- Floor of a sprayer's engine bay, on a tube frame. Datum: front cross tube's centre (x) and machine centreline (y), mm.
- Tubes, 30 wide: across at x 0, 195, 420; along at y ±396.
- Engine, 37 kg: M10 feet at x 230 and 320, y -328 and -132. Pump, 15 kg: M10 feet at x 241 and 389, y 88 and 266. Both move ±12 in y to set belts. Their bolts must go in from above. Under each two feet that share a y, the frame has a strip, 6 below the plate, for the bolts' heads to rest on.
- M8: tank feet (25, ±100); frame bolts (410, ±396).
- M6: battery strap (37.5 and 168.5, 0); hood hoop (21, ±372); control stand x 70 and 165, y 225 and 277.
- Cable glands, needing 48 diameter each: (75, 128), (75, 170), (38, 149).
- Belt pull about 0.8 kN, 133 above the plate. Oil, water, vibration.
- 200 a year.

Engine, pump, battery, hoop and control stand are located by this one plate, so all its holes are laser cut in one setting, in 5 mm S235. It measures 438 x 822 mm, reaches the outer faces of the long tubes and is welded down.

The feet need movement and bolts that enter from above. Each gets a keyhole: an 11 mm slot, with a 25 mm eye 38 mm from the foot's middle. A carriage bolt's 24 mm head drops through the eye, and its square neck then slides along the slot and cannot turn. The feet need 12 mm each way, and the slot as drawn misses this: its round end, centred 12.5 mm from the foot's middle, stops the 10.4 mm square neck after 9.1 mm. The end away from the eye must be cut 4 mm further out, which gives 13.1 mm. Short necks, 4 mm long, stay below the surface of the 5 mm plate. Until the nuts are tight, the 5 mm high heads rest on the frame's strips, 1 mm down, so 3 mm of neck stays in the slot.

Five millimetres is thin for a dependable thread, so the M6 points have 8.7 mm holes for pressed-in nuts, and the tank feet 10.5 mm holes for weld nuts. The frame bolts pass through 9 mm holes. One rounded opening clears all three glands. The plate is powder coated with the frame.

CAD program (build123d, mm):

```python
"""Engine plate. x here is 1065 more than in the brief, y is the same, and z = 0 is the underside."""

import math
from functools import cache
from build123d import *

TUBE = 30
NUT_HOLE = {5: 6.4, 6: 8.7, 8: 10.5}  # for self-clinching nuts M5 and M6, and weld nuts M8 to DIN 929
CABLE_HOLES = ((1140, 128), (1140, 170), (1103, 149))
GLAND_ROOM = 48
SKID_HALF = 411
REAR_BEARER_X = 1475
ENGINE_PLATE_X, ENGINE_PLATE_T = (1052, 1490), 5
MOUNT_SLOT, MOUNT_EYE, MOUNT_EYE_AT = 36, 25, 38  # keyholes: the bolts of engine and pump go in from above
TANK_FOOT_Y = 100
TANK_FOOT_X = 1090
HOOP_BOLT = (1086, 372)
ENGINE_X = 1470
ENGINE_Y = -250
ENGINE_FEET = [(x, y) for x in (-175, -85) for y in (-78, 118)]
PUMP_X = 1380
PUMP_Y = 175
PUMP_FEET = [(x, y) for x in (-74, 74) for y in (-87, 91)]  # a socket reaches each from above
STARTER_BATTERY = (87, 150, 110)
STARTER_BATTERY_X = 1168
BOX_X = 1195
BOX_Y = 253
STAND_BOLTS = [(x, y) for x in (-60, 35) for y in (-28, 24)]
CLEAR = {4: 4.5, 5: 5.5, 6: 6.6, 8: 9, 10: 11}  # clearance holes, ISO 273
SIDES = (-1, 1)
SKID_Y = SKID_HALF - TUBE / 2
MOUNTS = [(a + x, b + y, -math.copysign(1, y)) for a, b, feet in ((ENGINE_X, ENGINE_Y, ENGINE_FEET), (PUMP_X, PUMP_Y, PUMP_FEET)) for x, y in feet]
STRAP_SCREW_X = STARTER_BATTERY[0] / 2 + 22


def sin(degrees):
    return math.sin(math.radians(degrees))


def cos(degrees):
    return math.cos(math.radians(degrees))


def polar(r, angle, centre=(0, 0)):
    return (centre[0] + r * cos(angle), centre[1] + r * sin(angle))


def wraps(circles):
    """For circles (centre, radius) in anticlockwise order: where a band round them meets and leaves each, in degrees."""
    leave = []
    for (a, ra), (b, rb) in zip(circles, circles[1:] + circles[:1]):
        leave.append(math.degrees(math.atan2(b[1] - a[1], b[0] - a[0]) - math.acos((ra - rb) / math.dist(a, b))))
    return [(meet, meet + (end - meet) % 360) for meet, end in zip(leave[-1:] + leave, leave)]


def band(circles, grow=0):
    """The edges of a band round the circles, from where it meets the first."""
    edges, angles = [], wraps(circles)
    for k, ((centre, r), (meet, leave)) in enumerate(zip(circles, angles)):
        if r + grow:
            edges.append(Edge.make_three_point_arc(*[polar(r + grow, a, centre) for a in (meet, (meet + leave) / 2, leave)]))
        following, next_r = circles[(k + 1) % len(circles)]
        edges.append(Edge.make_line(polar(r + grow, leave, centre), polar(next_r + grow, leave, following)))
    return edges


def hull(circles, grow=0):
    return Face(Wire(band(circles, grow)))


@cache
def make_engine_plate():
    with BuildPart() as plate:
        with BuildSketch():
            with Locations((sum(ENGINE_PLATE_X) / 2, 0)):
                RectangleRounded(ENGINE_PLATE_X[1] - ENGINE_PLATE_X[0], 2 * SKID_HALF, 4)
            for x, y, side in MOUNTS:  # slots, to tighten the belts
                ends = (y - side * (MOUNT_SLOT - CLEAR[10]) / 2, y + side * MOUNT_EYE_AT)
                add(hull([((x, end), CLEAR[10] / 2) for end in ends]), mode=Mode.SUBTRACT)
                with Locations((x, ends[1])):
                    Circle(MOUNT_EYE / 2, mode=Mode.SUBTRACT)
            with Locations(*[(REAR_BEARER_X, s * SKID_Y) for s in SIDES]):
                Circle(CLEAR[8] / 2, mode=Mode.SUBTRACT)
            with Locations(*[(TANK_FOOT_X, s * TANK_FOOT_Y) for s in SIDES]):
                Circle(NUT_HOLE[8] / 2, mode=Mode.SUBTRACT)
            with Locations(*[(STARTER_BATTERY_X + s * STRAP_SCREW_X, 0) for s in SIDES], *[(HOOP_BOLT[0], s * HOOP_BOLT[1]) for s in SIDES],
                           *[(BOX_X + x, BOX_Y + y) for x, y in STAND_BOLTS]):
                Circle(NUT_HOLE[6] / 2, mode=Mode.SUBTRACT)
            add(hull([(at, GLAND_ROOM / 2) for at in CABLE_HOLES]), mode=Mode.SUBTRACT)
        extrude(amount=ENGINE_PLATE_T)
    return plate.part


result = make_engine_plate()
```
